- Rear wall of a wheeled drone case; carries handles, hinges and wheels. Datum: bottom edge of the case, middle of the wall.
- Slots 5.5 mm wide hold it. Their bottoms are at x = ±526.5 and 8.5 mm up; the rim's web sits at 535.5.
- Handle dishes, 120 x 72 mm, at x = ±352, 273 up. Rivets at ±24 and ±70 across, ±44 up and down, plus ±70 on the centre line.
- Wheel housings, 64 wide and 92 high, at x = ±305. Rivets at ±41, 40 and 100 up.
- Hinges at x = 0 and ±390. Rivets at ±13, 498 up, and at 0 and ±22, 528 up.
- Rim rivets at x = ±436, ±462, ±488 and ±514, 528 up.
- End rivets at x = ±519.5, 32, 158, 308 and 506 up, and at x = ±503, 15.5 up.
- One handle may take 343 N in a jerk.
- All rivets are 4 mm. Yearly need: 60.

A wall with four large openings and dozens of rivets suits a flat sheet that is cut and drilled in one setting. I choose 5 mm plywood, routed and painted.

The board is 1,052 x 527 mm. It has 0.5 mm to spare at each end, but fills the full height between the bottom slot and the rim's web. Weight on the rim therefore goes straight down through the board.

The handle openings are 121 x 73 mm, half a millimetre clear all round. The wheel openings are 65 mm wide and run out through the bottom edge, so the housings can enter from behind and below. About 144 mm of board remains between the heights of the two kinds of opening.

There are 61 rivet holes of 4.1 mm. Ten share each handle's load, about 34 N apiece in the 343 N jerk.

The part in CadQuery (millimetres):

```python
"""Rear panel, seen from outside: x from the wall's middle, y up from the floor, which is 23.5 below the case's bottom edge."""

import cadquery as cq

CASE_L = 1070
BOX_H = 538
PANEL = 5  # faced birch plywood
LEG = 1.5
PROFILE = 8.5
FLOOR_FOOT_H = 25  # two feet and the wheels keep the ball corners off the floor
BASE_Z = FLOOR_FOOT_H - LEG  # underside of the box
RIM_Z = BASE_Z + BOX_H
RIM_WEB = 2.5
CUT_GAP = 0.5  # left at sawn and routed ends
PANEL_INSET = PROFILE + CUT_GAP
RIVET_HOLE = 4.1
RIVET_LINE = 15.5  # from a profile's edge
CORNER_RIVET = 32
BRACE_RIM_RIVET, BRACE_POST_RIVET = (21, -10), (RIVET_LINE, -32)  # from the corner, from the rim
POST_RIVETS = (BASE_Z + 158, BASE_Z + 308)
REAR_RIM_RIVETS = [(side * x, -10) for side in (-1, 1) for x in (436, 462, 488)]
HANDLE_DISH = (120, 72)
HANDLE_RIVETS = [(x, y) for x in (-70, -24, 24, 70) for y in (-44, 44)] + [(-70, 0), (70, 0)]
HANDLE_X, HANDLE_Z = 352, BASE_Z + 273
HANDLES = [(-HANDLE_X, HANDLE_Z), (HANDLE_X, HANDLE_Z)]
HINGE_X = (-390, 0, 390)
HINGE_RIM_RIVETS = [(x, -10) for x in (-22, 0, 22)]
HINGE_PANEL_RIVETS = [(-13, -40), (13, -40)]
WHEEL_X = (-305, 305)
WHEEL_BOX = (64, 92, 72)  # wide, high, deep
WHEEL_WALL_RIVETS = [(x, y) for x in (-41, 41) for y in (40, 100)]
WHEEL_GAP = WHEEL_BOX[0] + 2 * CUT_GAP
WHEELS = [(x, BASE_Z) for x in WHEEL_X]


def spread(centres, pattern):
    return [(cx + x, cy + y) for cx, cy in centres for x, y in pattern]


def at_both_ends(inset, height):
    return [(side * (CASE_L / 2 - inset), height) for side in (-1, 1)]


def on_rim(places):
    return [(x, RIM_Z) for x in places]


def panel_rivets():
    """Through a fitting and the bare panel."""
    return (spread(HANDLES, HANDLE_RIVETS) + spread(on_rim(HINGE_X), HINGE_PANEL_RIVETS)
            + spread(WHEELS, WHEEL_WALL_RIVETS))


def rim_rivets():
    return (at_both_ends(BRACE_RIM_RIVET[0], RIM_Z + BRACE_RIM_RIVET[1])
            + spread(on_rim(HINGE_X), HINGE_RIM_RIVETS))


def profile_rivets():
    """Through a fitting, both legs of a profile and the panel between them."""
    return (rim_rivets() + at_both_ends(RIVET_LINE, RIM_Z + BRACE_POST_RIVET[1])
            + at_both_ends(RIVET_LINE, BASE_Z + CORNER_RIVET) + at_both_ends(CORNER_RIVET, BASE_Z + RIVET_LINE))


def post_rivets():
    """Through a bare profile and the panel in it."""
    return ([hole for height in POST_RIVETS for hole in at_both_ends(RIVET_LINE, height)]
            + spread(on_rim([0]), REAR_RIM_RIVETS))


def openings(places, width, height):
    return cq.Workplane("XY").pushPoints(places).rect(width, height).extrude(PANEL).edges("|Z").fillet(4)


low, high = BASE_Z + PROFILE, RIM_Z - RIM_WEB

result = (
    cq.Workplane("XY")
    .moveTo(0, (low + high) / 2)
    .rect(CASE_L - 2 * PANEL_INSET, high - low)
    .extrude(PANEL)
    .cut(openings(HANDLES, HANDLE_DISH[0] + 1, HANDLE_DISH[1] + 1))
    .cut(openings(WHEELS, WHEEL_GAP, 2 * WHEEL_BOX[1] + 1))
    .faces(">Z")
    .workplane(origin=(0, 0, 0))
    .pushPoints(panel_rivets() + profile_rivets() + post_rivets())
    .hole(RIVET_HOLE)
)
```
